Eight leads of 0.8 mm, a bundle 2.7 mm thick, run from a toy's turning head down through its hollow neck, and this part must grip them so that no tug reaches their soldered ends. The leads arrive with plugs up to 6 mm across already on them. It sits where the two halves of the head close on each other, in a web 1.6 mm thick with a hole of 6.7 mm; measured down from the web's top face, the neck shaft begins at 3.5 mm. The yearly need is 30,000.

The plugs are too big to thread through a hole that grips the wires, so the grommet has a slit 1 mm wide along its side, and the leads are laid in one by one.

The head itself does the clamping. The body is 7.5 mm across, and the halves of the head squeeze it to 6.7 mm. First the slit closes, which shrinks the 3 mm bore by about 1 / π = 0.3 mm, to the size of the bundle. The rest of the squeeze presses on the wires. That takes a rubbery material, and TPE can be injection moulded in a short cycle with no curing.

A flange of 10.5 mm rests on the web, so that a pull from below can't draw the grommet through. The body reaches 3 mm down, which leaves 0.5 mm to the neck shaft, and its lower edge is chamfered. The mould parts under the flange, with a core pin from each half for the bore.

The part in OpenSCAD (millimetres):

```openscad
// Neck grommet. The head's leads are laid in through its slit. The halves of the head squeeze the slit shut, and it grips them.

$fn = 96;

GROMMET_D = 7.5;
GROMMET_BORE = 3;
GROMMET_L = 3;
GROMMET_SLIT = 1;
FLANGE_D = GROMMET_D + 3;
FLANGE_H = 1.2;
CHAMFER = 0.5;
eps = 0.01;

module grommet() {
    difference() {
        rotate_extrude()
            polygon([
                [GROMMET_BORE / 2, -GROMMET_L],
                [GROMMET_D / 2 - CHAMFER, -GROMMET_L],
                [GROMMET_D / 2, -GROMMET_L + CHAMFER],
                [GROMMET_D / 2, 0],
                [FLANGE_D / 2, 0],
                [FLANGE_D / 2, FLANGE_H],
                [GROMMET_BORE / 2, FLANGE_H]
            ]);

        // slit, from the bore out through the flange
        translate([-GROMMET_SLIT / 2, 0, -GROMMET_L - eps])
            cube([GROMMET_SLIT, GROMMET_D, GROMMET_L + FLANGE_H + 2 * eps]);
    }
}

grommet();
```
